A small computer box stands on a drone's deck, built up in rings that slide over four columns. This is the bottom ring, which shelters the autopilot. Datum: box centre on the deck; nose towards -x.

- Columns: hexagonal, 5.5 mm across flats, at (±45.2, ±47.5) mm.
- The next ring is 119 mm square with 8 mm corners and rests on this one 29 mm above the deck.
- Autopilot: 84 × 44 mm, 17 mm high with its pads, centred at (4, 0). Leads come up through the deck on both long sides, out to y = ±39.
- Front: two 1.5 mm service leads enter at y = 23 and 31, up to 9 mm above the deck. Cooling air also enters here.
- Rear: two receiver leads, 3 and 4 mm thick, enter between y = -2 and 10, about 10 mm up.
- The lid's screws clamp all the rings down.
- Up to 35 °C, dry. Five a year.

The columns locate the box, so this ring needs no screws of its own. It is a 2.4 mm wall, 119 mm square like the ring above, with a sleeve for a column in each corner. The sleeves have a 6.7 mm bore, against 6.35 mm across the column's corners, and a 0.5 mm chamfer below to find the column. Webs join them to the wall, and the whole middle stays open for the autopilot and its leads.

At five a year it is printed, in PETG for the heat. The front has an arch 76 mm wide and 12 mm high for air and the service leads. The rear has one 30 × 16 mm for the receiver's leads. Both are open at the deck, so the ring lifts off over leads that stay plugged in. Printed upside down, the arches face upward and need no support.

A bead 0.7 mm proud runs round the top edge.

The model, in FreeCAD:

```python
"""Lower tier."""

import FreeCAD as App
import Part
from FreeCAD import Vector

BOTH = (-1, 1)
LEAD_IN = 0.5
BOX_W = 119
BOX_R = 8
BOX_WALL = 2.4
BOX_BEAD = 0.7
TIERS = (29, 19, 19)
COLUMN_X = 45.2
COLUMN_Y = 47.5
ARCH_W = 76
ARCH_H = 12

X = Vector(1, 0, 0)
Z = Vector(0, 0, 1)


def four(x, y):
    return [(a * x, b * y) for a in BOTH for b in BOTH]


def span(x, y, z, axis, radius):
    """A box between three pairs of limits, with its edges along the axis rounded."""
    box = Part.makeBox(x[1] - x[0], y[1] - y[0], z[1] - z[0], Vector(x[0], y[0], z[0]))
    edges = [e for e in box.Edges if e.tangentAt(e.FirstParameter).cross(axis).Length < 1e-6]
    return box.makeFillet(radius, edges)


def column_web(a, b):
    """A web from the wall inwards, rounded about its column."""
    x, y = a * COLUMN_X, b * COLUMN_Y
    wall = b * (BOX_W / 2 - 1)
    p1 = Vector(x - 5, y, 0)
    p2 = Vector(x - 5, wall, 0)
    p3 = Vector(x + 5, wall, 0)
    p4 = Vector(x + 5, y, 0)
    wire = Part.Wire([
        Part.LineSegment(p1, p2).toShape(),
        Part.LineSegment(p2, p3).toShape(),
        Part.LineSegment(p3, p4).toShape(),
        Part.Arc(p4, Vector(x, y - b * 5, 0), p1).toShape(),
    ])
    return Part.Face(wire)


COLUMNS_AT = four(COLUMN_X, COLUMN_Y)


def box_ring(z, height, bead=0, webs=True):
    """The box's wall, with a web in each corner that slides over a spacer column."""
    outer = BOX_W / 2 + bead
    inner = BOX_W / 2 - BOX_WALL
    ring = span((-outer, outer), (-outer, outer), (z, z + height), Z, BOX_R + bead)
    ring = ring.cut(span((-inner, inner), (-inner, inner), (z - 1, z + height + 1), Z, BOX_R - BOX_WALL))
    if webs:
        solids = []
        for a, b in four(1, 1):
            web = column_web(a, b).extrude(Vector(0, 0, height))
            solids.append(web.translated(Vector(0, 0, z)))
        ring = ring.multiFuse(solids).removeSplitter()
        for x, y in COLUMNS_AT:
            ring = ring.cut(Part.makeCylinder(6.7 / 2, height + 2, Vector(x, y, z - 1)))
    return ring


def column_mouths(part):
    return [
        e for e in part.Edges
        if isinstance(e.Curve, Part.Circle)
        and abs(e.Curve.Radius - 3.35) < 0.01
        and abs(e.CenterOfMass.z) < 0.01
    ]


tier = box_ring(0, TIERS[0])
tier = tier.makeChamfer(LEAD_IN, column_mouths(tier))
tier = tier.fuse(box_ring(TIERS[0] - 1.5, 1.5, BOX_BEAD, webs=False)).removeSplitter()
tier = tier.cut(span((-BOX_W, 0), (-ARCH_W / 2, ARCH_W / 2), (-ARCH_H, ARCH_H), X, 7))
tier = tier.cut(span((0, BOX_W), (-15, 15), (-16, 16), X, 7))  # way for the receiver's lead

result = tier.removeSplitter()
Part.show(result)
```
